- Closes one side of a round opening under a spacecraft, so that tanks and valves above are kept from the glow of the main engine. A second piece closes the other side; they meet along y = 30.
- Datum: the opening's centre. Its bore is 888 mm, and this piece covers everything beyond y = 30. The ring with this bore is fitted after the shield.
- The engine's chamber, 60 mm across, passes at x 20, y 30. Its nozzle, 244 mm across, is already fitted below.
- Two spring pushers pass at x ±288.5, y 288.5. Their bodies are 40 mm across at the shield, their heads above it 30 mm, and both must draw out freely.
- Five M5 posts, 125 mm long, stand at (±400, 120), (±60, 410) and (60, 170).
- A 640 g insulation pack rests on its upper side.
- Near the chamber it may reach about 900 °C. Launch: 20 g.
- One a year.

Aluminium would melt at 900 °C, so the sheet is titanium grade 2, 0.8 mm thick and laser-cut. It is hot but hardly loaded: sheet and pack weigh about 1.6 kg, which at 20 g is some 64 N a post. How it stands the heat at the hole is still to be tested.

The nozzle can't pass a close hole, so the shield parts through the engine's axis and slides in from the side. My edge lies at y 30.5, half a millimetre back from the joint. The half hole round the chamber has a 35 mm radius and leaves 5 mm of air.

The outer radius is 441 mm, 3 mm inside the bore. The pushers get 50 mm holes, 5 mm clear of their bodies all round. Five 5.5 mm holes take the screws, and the long, slim posts bend a little as the sheet grows.

The part in CadQuery (millimetres):

```python
"""Heat shield. It shuts the launch ring: floor, manifolds and lines lie behind it and its foil pack, out of the engine's glow, the sun and the cold."""

import cadquery as cq

CLEAR = {3: 3.4, 4: 4.5, 5: 5.5, 6: 6.6, 8: 9, 10: 11, 12: 13.5, 16: 17}
PUSHER_R = 408
ENGINE_X, ENGINE_Y = 20, 30
SHIELD_R = 441
SHIELD_T = 0.8
SHIELD_BOLTS = [(-400, 120), (400, 120), (-60, 410), (60, 410), (60, 170)]


def shield_half(side, t, bolt_d):
    """The half of this side, turned to lie on +y, round the engine's chamber and two of the pushers."""
    half_space = (
        cq.Workplane("XY")
        .box(2 * SHIELD_R + 20, SHIELD_R + 20, t + 2, centered=(True, False, False))
        .translate((0, side * ENGINE_Y + 0.5, -1))
    )
    return (
        cq.Workplane("XY")
        .circle(SHIELD_R)
        .pushPoints([(side * ENGINE_X, side * ENGINE_Y)])
        .circle(35)
        .polarArray(PUSHER_R, 45, 360, 4)
        .circle(25)
        .pushPoints(SHIELD_BOLTS)
        .circle(bolt_d / 2)
        .extrude(t)
        .intersect(half_space)
    )


side = 1

result = shield_half(side, SHIELD_T, CLEAR[5])
```
